- Layer in a glued keypad that holds the printed overlay level over four snap domes.
- Datum: middle of the keypad. All layers are 180 x 66 mm with 1 mm corners and are lined up by their outline.
- Domes: 12 mm across, 0.5 mm high, 3.4 N, at (36.5, 10), (62.5, 10), (36.5, -11.5) and (62.5, -11.5). They stand on the circuit.
- Below: a locating film, 0.25 mm thick, on the same circuit.
- Above: a 0.15 mm polyester overlay. Over a free span of 12 mm it takes about 2.3 N to flex through a key's travel; this falls with the square of the span.
- A clear pane, 97.4 x 24.4 mm, passes through at (-27.5, 10).
- A key may take 5 N at most.
- 1,500 a year, indoors, wiped with a damp cloth.

Thickness comes first: the domes stand 0.5 mm high and the film below takes 0.25 mm, so this layer is 0.25 mm and the overlay lies level with the dome tops.

Next, the key force. Over an 18 mm hole the overlay adds about 1 N to the dome's 3.4 N, so 4.4 N. A hole just round the dome, say 12.4 mm, would make the overlay about (18/12.4)² = 2.1 times as stiff and the key 5.5 N, which is too much. So the four holes are 18 mm.

That leaves a 3.5 mm web between upper and lower keys, enough for a steel-rule die to cut cleanly. The same die cuts the outline and a 98 x 25 mm window, 0.3 mm clear of the pane on every side. Polyester film with an adhesive backing suits the overlay above it.

The model, in CadQuery:

```python
"""Keypad spacer."""

import cadquery as cq

PAD_W = 180
PAD_H = 66
PAD_R = 1
SPACER_T = 0.25
WINDOW, WINDOW_W, WINDOW_H, WINDOW_R = (-27.5, 10), 91, 18, 2
PANE_MARGIN = 3.5
KEYS = {"down": (36.5, 10), "up": (62.5, 10), "set": (36.5, -11.5), "calibrate": (62.5, -11.5)}
KEY_SPAN = 18  # over it the overlay flexes alone, with 1 N at full travel


def keypad_layer(thickness, margin=None):
    """A layer of the keypad, its window larger than the overlay's by the margin. A nest registers the layers by their outline."""
    layer = cq.Workplane("XY").rect(PAD_W, PAD_H).extrude(thickness).edges("|Z").fillet(PAD_R)
    if margin is not None:
        window = (
            cq.Workplane("XY")
            .center(*WINDOW)
            .rect(WINDOW_W + 2 * margin, WINDOW_H + 2 * margin)
            .extrude(thickness)
            .edges("|Z")
            .fillet(WINDOW_R)
        )
        layer = layer.cut(window)
    return layer


spacer = (
    keypad_layer(SPACER_T, PANE_MARGIN)
    .faces(">Z")
    .workplane(origin=(0, 0, 0))
    .pushPoints(list(KEYS.values()))
    .hole(KEY_SPAN)
)

result = spacer
```
